Every joint of a small robotic hand turns on a 2.97 mm stainless pin, carried on each side by a bearing piece that you are to design. There are ten joints, so 20 pieces a hand and 400 a year.

Each sits in an aluminium or similar cheek 3 mm thick, with a 5 mm hole and, on the outer face, a recess 8 mm across and 0.6 mm deep. Inside the fork, which is 9 mm wide, a tongue 8.4 to 8.6 mm wide swings through up to about 100° and must not rub on the cheeks.

A held load puts up to 350 N on one side of a joint while it stands still. Moving loads are much smaller. Rooms are dry with some dust, and nobody will oil the joints often.

350 N on a 3 mm bore with 2.8 mm of bearing length is 350 / 8.4 = 42 MPa. Nickel silver carries that at rest and runs against stainless steel without seizing. At 400 a year, a small round part comes from the bar lathe with its bore reamed; only the bore's lead-in at the flange is cut afterwards.

The body is 5.03 mm across, a 0.03 mm press in its hole. The press takes up some of the 0.03 mm play round the pin, so free turning is checked after fitting. The flange, 7.8 × 0.6 mm, lies flush in its recess and stops the bush at the right depth.

At 3.1 mm long it stands 0.1 mm proud inside the fork. The tongue therefore rubs on the bush's end and never on the cheek, with 0.1 to 0.2 mm of play on each side. Chamfers of 0.3 mm lead the bush into its hole and the pin into the first bush of each joint. The pin enters the second at its plain end, where the bore has no chamfer; there the pin's own point, tapered by 0.15 mm a side, leads it in.

CAD program (CadQuery, mm):

```python
"""Pivot bush."""

import cadquery as cq

PIVOT_D = 3
BUSH_D, BUSH_PRESS, BUSH_FLANGE, BUSH_RIM, BUSH_L = 5, 0.03, (8, 0.6), 0.1, 3.1  # BUSH_RIM: play round the flange
LEAD_IN = 0.3


def turned(corners):
    """Half a section (radius, z), to be revolved about z."""
    return cq.Workplane("XZ").polyline(corners).close()


def make_pivot_bush():
    """z = 0 is the flange's outer face; the plain end stands 0.1 proud inside the fork, as a thrust face."""
    bore, seat, flange, t = PIVOT_D / 2, (BUSH_D + BUSH_PRESS) / 2, BUSH_FLANGE[0] / 2 - BUSH_RIM, BUSH_FLANGE[1]
    return turned([
        (bore + LEAD_IN, 0),
        (flange, 0),
        (flange, t),
        (seat, t),
        (seat, BUSH_L - LEAD_IN),
        (seat - LEAD_IN, BUSH_L),
        (bore, BUSH_L),
        (bore, LEAD_IN),
    ]).revolve(360, (0, 0, 0), (0, 1, 0))


result = make_pivot_bush()
```
